This cover closes the near side of a robot's forearm, over a belt. 1,500 a year.

The datum is the wrist pivot on the flat rim: x to the rear, y up. The rim runs from x = -35 to 184. It is 62 mm high at the front and widens to 92 mm from x = 72; behind x = 108 its top edge drops from y = 46 to 39. M3 threads: (-31, 0), (10, ±27), (69, ±40), (179, 0).

A pulley round the datum stands 0.5 mm above the rim. Further back, a pulley hub at (99, 19) stands 4.5 mm above it and a motor's end at (143, -19) 3.5 mm; leave 5 mm over both for wires. At x = 25 the space from y = -9 to 18 lies between the belt's runs, with the casting's floor 7 mm below the rim.

Keep the front slim. A hand pressing there must not push the cover onto the pulley. V-0 material.

The front needs to be slim and the rear needs room, so the cover has two levels. Over the wrist pulley it is 4.5 mm high; with a 2 mm wall, that leaves 2 mm above the pulley. Over the motors it swells to 12.5 mm, which gives 10.5 mm inside, where hub and wires need 9.5. The swelling has sloping flanks.

A thin, flat front would bend under a hand. I add a rib at x = 25, between the belt's runs, that ends 0.5 mm above the casting's floor. A push closes that gap first, and the cover then stands on the rib, clear of the pulley. The rib is 14 mm long and spans y = -6 to 8. It is 1.4 mm thick, less than the wall, to limit sink marks outside.

ABS V0, injection moulded, suits the stepped shell. The outer edge has 5° of draft. Six M3 screws sit in pockets with 2 mm floors, which open through the cover's edge.

The model, in CadQuery:

```python
"""Near forearm cover: its rim is on z = 0, and the wrist pivot is at x = -250."""

from math import radians, tan
import cadquery as cq

THIN_WALL = 2
DRAFT, WELL_DRAFT = 1, 2
CLEARANCE = {3: 3.4, 4: 4.5, 5: 5.5, 6: 6.6, 8: 9, 10: 11}
HEAD = {3: 5.5, 4: 7, 5: 8.5, 6: 10, 8: 13, 10: 16}  # ISO 4762
FORE_REAR = -66
FORE_TIP = -285
FORE_HALF_HEIGHT = 46
FORE_SEAM = 43
FORE_NOSE = [(-178, FORE_HALF_HEIGHT, 15), (-215, 31, 100), (FORE_TIP, 31, 30)]
FORE_DROP = [(FORE_REAR, 39, 4), (-108, 39, 30), (-142, FORE_HALF_HEIGHT, 30)]
FORE_SCREWS = [(-281, 0, 180), (-240, 27, 90), (-240, -27, -90), (-181, 40, 105), (-181, -40, -105), (-71, 0, 0)]
FORE_COVER, FORE_BULGE, BULGE_FOOT, BULGE_TOP = 4.5, 12.5, (-184, -62, 51), (-169, -73, 33)
COVER_RIB, RIB_GAP = (-225, 1, 1.4, 14), 0.5  # between the belt's runs: a cover that is pushed in stands on it, clear of the pulley
FORE_FLOOR = 36
Z = cq.Vector(0, 0, 1)


def outline(corners, inset=0):
    """A polygon with rounded corners (x, y, r), anticlockwise."""
    points = [cq.Vector(x, y, 0) for x, y, _ in corners]
    profile = cq.Workplane("XY")
    for k, (_, _, r) in enumerate(corners):
        before = Z.cross((points[k] - points[k - 1]).normalized())
        after = Z.cross((points[(k + 1) % len(points)] - points[k]).normalized())
        hand = 1 if before.cross(after).z > 0 else -1
        radius = hand * r - inset
        centre = points[k] + (before + after) * ((inset + radius) / (1 + before.dot(after)))
        start = centre - before * radius
        middle = centre - (before + after).normalized() * radius
        end = centre - after * radius
        profile = profile.lineTo(start.x, start.y) if k else profile.moveTo(start.x, start.y)
        profile = profile.threePointArc((middle.x, middle.y), (end.x, end.y))
    return profile.close()


def tongues(screws, r, start, end, reach=30):
    """A round-ended tongue from each screw (x, y, heading) out through the nearest wall."""
    tongue = (
        cq.Workplane("XY")
        .center(reach / 2, 0)
        .slot2D(reach + 2 * r, 2 * r)
        .extrude(start - end, taper=WELL_DRAFT)
        .mirror("XY")
        .translate((0, 0, start))
        .val()
    )
    places = [cq.Location((x, y, 0), (0, 0, 1), heading) for x, y, heading in screws]
    return cq.Workplane("XY").pushPoints(places).eachpoint(lambda place: tongue.moved(place))


def fore_side(rear_top, inset=0, rear=FORE_REAR):
    underside = [(x, -z, r) for x, z, r in reversed(FORE_NOSE)] + [(rear, -FORE_HALF_HEIGHT, 4)]
    return outline(underside + rear_top + FORE_NOSE, inset)


def skin(inset):
    (foot_x0, foot_x1, foot_half), (top_x0, top_x1, top_half) = BULGE_FOOT, BULGE_TOP
    bulge = (
        cq.Workplane("XY", origin=(0, 0, FORE_COVER - 3 - inset))
        .moveTo((foot_x0 + foot_x1) / 2, 0)
        .rect(foot_x1 - foot_x0 - inset, 2 * (foot_half - inset / 3))
        .workplane(offset=FORE_BULGE - FORE_COVER + 3)
        .moveTo((top_x0 + top_x1) / 2, 0)
        .rect(top_x1 - top_x0 - inset, 2 * (top_half - inset / 3))
        .loft(ruled=True)
    )
    slab = (
        cq.Workplane("XY")
        .box(5 - FORE_TIP, 120, FORE_COVER - inset + 1, centered=(False, True, False))
        .translate((FORE_TIP - 5, 0, -1))
    )
    side = fore_side(FORE_DROP, inset).extrude(FORE_BULGE + 1, taper=5)
    return bulge.union(slab).intersect(side)


def moulded_cover(screws, m, wall, height):
    """A shell of even wall with a pocket for each screw, its inside corners rounded by half the wall; skin(inset) is its outer or inner body."""
    pocket_r = HEAD[m] / 2 + 0.7 + height * tan(radians(WELL_DRAFT))
    # The creases are the edges above the rim, without the steep seams between tangent walls
    room = (
        skin(wall)
        .edges()
        .filter(lambda e: e.Center().z > 0.01 and abs(e.tangentAt(0.5).z) < 0.9)
        .fillet(wall / 2)
        .cut(tongues(screws, pocket_r + wall - 0.5, height, 0))
        .solids()
        .sort(lambda s: s.Volume())[-1]
    )
    holes = cq.Workplane("XY").pushPoints([s[:2] for s in screws]).circle(CLEARANCE[m] / 2).extrude(m)
    return skin(0).cut(room).cut(tongues(screws, pocket_r, height, m - 1)).cut(holes)


def make_near_forearm_cover():
    x, y, wide, high = COVER_RIB
    rib_top, rib_end = FORE_COVER - THIN_WALL, FORE_FLOOR + RIB_GAP - FORE_SEAM
    rib = (
        cq.Workplane("XY")
        .rect(wide, high)
        .extrude(rib_top - rib_end, taper=DRAFT)
        .mirror("XY")
        .translate((x, y, rib_top))
    )
    return moulded_cover(FORE_SCREWS, 3, THIN_WALL, FORE_BULGE).union(rib)


result = make_near_forearm_cover()
```
